Please design the body section round the battery of a 150 km/h drone, with the streamlining ahead of its four arms. Measure forward from the frame's front face, on the body axis.

- Frame: 67 mm square, 8 mm arms on the diagonals. M3 screws pass at (±27, ±15.5); 3 mm dowels stand 3 mm out at (16, 28.5) and (−16, −28.5).
- Motor nacelles, 140 mm out: radius 16.6 mm at height 1, 12.7 at 13.3, 6.9 at 25.2, tip at 35.
- The next section starts at 88.5: 67 mm square, 2 mm wall. Its lugs, 8 mm wide, take M3 screws at (±20, ±27.5).
- Battery: 39 x 45 mm, swelling to 41 x 47, from 11 mm upward, slid in from the front. It needs soft guidance. Leads of 5.5 mm run beside it on +x, to a plug 21.6 mm wide in the next section. A 15 mm strap runs along the middle of its ±y sides.
- A 10 mm square pressure sensor sits on the −x wall at 71 and must feel outside air. Its 2 mm square chip stands 0.75 mm out toward the wall.

It works outdoors in sun, and we build 300 a year.

Body and arm fairings are one ASA filament print, made standing on the frame face so that the fairings bend along their layers and not across them.

The wall is 2 mm. The fairings are 8.4 mm wide to cover the 8 mm arms, hollow over most of their length with 1.2 mm walls at the base, and blended into the body at 0.8 mm. Their ends are cut 0.25 mm clear of the nacelles.

Eight rails stand 2.7 mm off a new pack. They carry soft foam, still have room for a swollen pack, and leave the space between them for the leads and the strap. At the front a 7 mm lip, 1.2 mm thick with 0.25 mm play, centres the next section; it is cut away where that section's lugs come down onto bosses with brass inserts. Those bosses grow out of the wall on gussets, so they print without supports.

Lugs 5 mm thick take the frame screws, and two blind holes take the dowels. A 2 mm port opens behind the pressure sensor.

The part in CadQuery (millimetres):

```python
"""Main shell. z = 0 is the frame's front face.

FRAME_Z, SHELL_Z, SLEEVE_Z and BAROMETER_Z count from the tips of the drone's tail fins, 109 mm behind that face.
The sleeve is the next section.
"""

import math

import cadquery as cq

FRAME_Z = 103
FRAME_T = 6
SHELL_Z = FRAME_Z + FRAME_T
SLEEVE_Z = 197.5
BODY = 67
BODY_R = 6
WALL = 2
LAP, LAP_T, LAP_PLAY = 7, 1.2, 0.25  # lip that enters the next shell
LEAD_IN = 0.4
SEAM = 0.3  # bevel on each side of a seam
ROOT_BLEND = 0.8  # where the fairings meet the fuselage
INSIDE = BODY / 2 - WALL
ARM = 140  # fuselage axis to rotor axis
ARM_ANGLES = (45, 135, 225, 315)
M3_CLEAR = 3.4
INSERT_D = 4
INSERT_HOLE = 7
BOSS_D, BOSS_L = 8, 10
SHELL_BOLT, SHELL_LUG = (27, 15.5), 5  # through shell and frame into the tail
DOWELS = [(16, 28.5), (-16, -28.5)]
DOWEL_L = 12
DOWEL_CLEAR = 3.3
SLEEVE_BOLT = (20, 27.5)
SLEEVE_LUG_FACE = 24
WING_ROWS = [(41, 47.7), (51, 41.7), (62, 36.6), (73, 32.3), (83, 29.6), (94, 27.5), (105, 26.2), (116, 25.8), (127, 26.8), (138, 29.8)]
FAIRING_W, FAIRING_EDGE = 8.4, 0.9
WING_WALL = 1.2
NACELLE = [(18.5, -10.5), (16.6, 1), (12.7, 13.3), (6.9, 25.2), (0.3, 35)]
NACELLE_PLAY = 0.25  # the nacelles are printed apart from the fairings, to fit the bed
BATTERY = (39, 45, 138)
RAIL_W = 7
RAIL_T = 1.2
RAIL_GAP = 2.7
STRAP_W = 15
XT90 = (10.3, 21.6)  # the standard battery plug; its pins are 11 apart
RAILS = [(BATTERY[0] / 2 + RAIL_GAP, XT90[1] / 2 + LAP_PLAY, (0, 180)), (BATTERY[1] / 2 + RAIL_GAP, STRAP_W / 2 + 0.8, (90, 270))]  # face, inner edge, sides
BAROMETER_Z = 180
PORT_D = 2
PORT_ROOM = (4, 0.8)


def corners(x, y):
    return [(x, y), (-x, y), (-x, -y), (x, -y)]


def turned(body, angle):
    return body.rotate((0, 0, 0), (0, 0, 1), angle)


def rounded_block(side, radius, z, height):
    """Square block with rounded upright edges that starts at z."""
    return cq.Workplane("XY", origin=(0, 0, z)).rect(side, side).extrude(height).edges("|Z").fillet(radius)


def rails(length):
    """Eight angles that stand on z = 0, each with its web on the wall and its flange toward the pack."""
    angles = cq.Workplane("XY")
    for face, edge, sides in RAILS:
        pair = (
            cq.Workplane("XY")
            .polyline([(face, edge), (INSIDE + 1, edge), (INSIDE + 1, edge + RAIL_T), (face + RAIL_T, edge + RAIL_T), (face + RAIL_T, edge + RAIL_W),
                       (face, edge + RAIL_W)])
            .close()
            .extrude(length)
            .mirror("XZ", union=True)
        )
        for side in sides:
            angles = angles.union(turned(pair, side))
    return angles


def lap_lip(z):
    """The lip that stands on a seam at z, on a sloping ledge inside the wall."""
    outer, radius = INSIDE - LAP_PLAY, BODY_R - WALL - LAP_PLAY
    return (
        rounded_block(2 * outer, radius, z, LAP)
        .faces(">Z").edges().chamfer(LEAD_IN)
        .union(rounded_block(BODY - WALL, BODY_R - WALL / 2, z, -2.5 * WALL))
        .cut(rounded_block(2 * (outer - LAP_T), radius - LAP_T, z + LAP, -LAP - 2.5 * WALL))
        .faces("<Z").wires(cq.selectors.LengthNthSelector(0)).edges().chamfer(WALL)
    )


def dowel_lugs():
    """Two lugs inside the wall that stand on z = 0, each with a blind hole for a dowel."""
    holes = cq.Workplane("XY").pushPoints(DOWELS).circle(DOWEL_CLEAR / 2).extrude((DOWEL_L - FRAME_T) / 2 + LAP_PLAY)
    return (
        cq.Workplane("XY")
        .pushPoints(DOWELS)
        .rect(BOSS_D, BOSS_D)
        .extrude(SHELL_LUG)
        .edges("|Z").fillet(2)
        .cut(holes)
        .faces("<Z").edges("%CIRCLE").edges(cq.selectors.RadiusNthSelector(0)).chamfer(LEAD_IN)
    )


def fairing_section(radius, base, edge, width):
    """Pointed section across an arm that lies along x: full width at base, thin at edge."""
    tip = FAIRING_EDGE / 2
    bulge, middle = 0.35 * width + tip / 3, (base + edge) / 2
    return (
        cq.Workplane("YZ", origin=(radius, 0, 0))
        .moveTo(width / 2, base)
        .threePointArc((bulge, middle), (tip, edge))
        .lineTo(-tip, edge)
        .threePointArc((-bulge, middle), (-width / 2, base))
        .close()
        .val()
    )


def ogive(points):
    return (
        cq.Workplane("XZ")
        .moveTo(*points[0])
        .spline(points[1:], includeCurrent=True)
        .lineTo(0, points[-1][1])
        .lineTo(0, points[0][1])
        .close()
        .revolve(360, (0, 0, 0), (0, 1, 0))
    )


def at_root(edge):
    """True for the edges where a fairing meets a rounded corner of the fuselage."""
    center = edge.Center()
    return edge.geomType() != "LINE" and 1 < center.z < 50 and math.hypot(center.x, center.y) < 46


length = SLEEVE_Z - SHELL_Z
wing = cq.Workplane(obj=cq.Solid.makeLoft([fairing_section(r, 0, edge, FAIRING_W) for r, edge in WING_ROWS]))
wing = wing.cut(
    cq.Workplane(obj=cq.Solid.makeLoft([fairing_section(r, 0, 0.7 * edge, FAIRING_W - 2 * WING_WALL) for r, edge in WING_ROWS[1:-2]]))
)

shell = rounded_block(BODY, BODY_R, 0, length).faces(">Z").edges().chamfer(SEAM)
for angle in ARM_ANGLES:
    shell = shell.union(turned(wing, angle))
shell = shell.edges().filter(at_root).fillet(ROOT_BLEND)
nacelle = ogive([(r + NACELLE_PLAY, z) for r, z in NACELLE]).translate((ARM, 0, 0))
for angle in ARM_ANGLES:
    shell = shell.cut(turned(nacelle, angle))
shell = shell.cut(rounded_block(2 * INSIDE, BODY_R - WALL, 0, length))
shell = shell.union(lap_lip(length)).union(rails(length))

# lugs that sit on the frame
lugs = (
    cq.Workplane("XY")
    .pushPoints(corners(*SHELL_BOLT))
    .circle(BOSS_D / 2)
    .extrude(SHELL_LUG)
    .union(
        cq.Workplane("XY")
        .pushPoints(corners((SHELL_BOLT[0] + INSIDE + 1) / 2, SHELL_BOLT[1]))
        .rect(INSIDE + 1 - SHELL_BOLT[0], BOSS_D)
        .extrude(SHELL_LUG)
    )
    .cut(cq.Workplane("XY").pushPoints(corners(*SHELL_BOLT)).circle(M3_CLEAR / 2).extrude(SHELL_LUG))
)
shell = shell.union(lugs).union(dowel_lugs())

# bosses for the sleeve, each on a gusset; the lip gives way to the sleeve's lugs
bosses = (
    cq.Workplane("YZ", origin=(SLEEVE_BOLT[0], 0, 0))
    .polyline([(INSIDE + 1, length), (SLEEVE_LUG_FACE, length), (SLEEVE_LUG_FACE, length - BOSS_L), (INSIDE + 1, length - 2 * BOSS_L - 2)])
    .close()
    .extrude(BOSS_D / 2, both=True)
    .mirror("XZ", union=True)
    .mirror("YZ", union=True)
)
seam = cq.Workplane("XY", origin=(0, 0, length)).pushPoints(corners(*SLEEVE_BOLT))
shell = (
    shell.union(bosses)
    .cut(seam.rect(BOSS_D + 2 * LAP_PLAY, 2 * BOSS_D).extrude(LAP))
    .cut(
        cq.Workplane("XY", origin=(0, 0, length))
        .pushPoints(corners(*SLEEVE_BOLT))
        .circle(INSERT_D / 2)
        .extrude(-INSERT_HOLE)
    )
)

# static port, and room for the barometer's sensor behind it
port = (-INSIDE, 0, BAROMETER_Z - SHELL_Z)
shell = (
    shell.cut(cq.Workplane("YZ", origin=port).circle(PORT_D / 2).extrude(-WALL))
    .cut(cq.Workplane("YZ", origin=port).circle(PORT_ROOM[0] / 2).extrude(-PORT_ROOM[1]))
)

result = shell
```
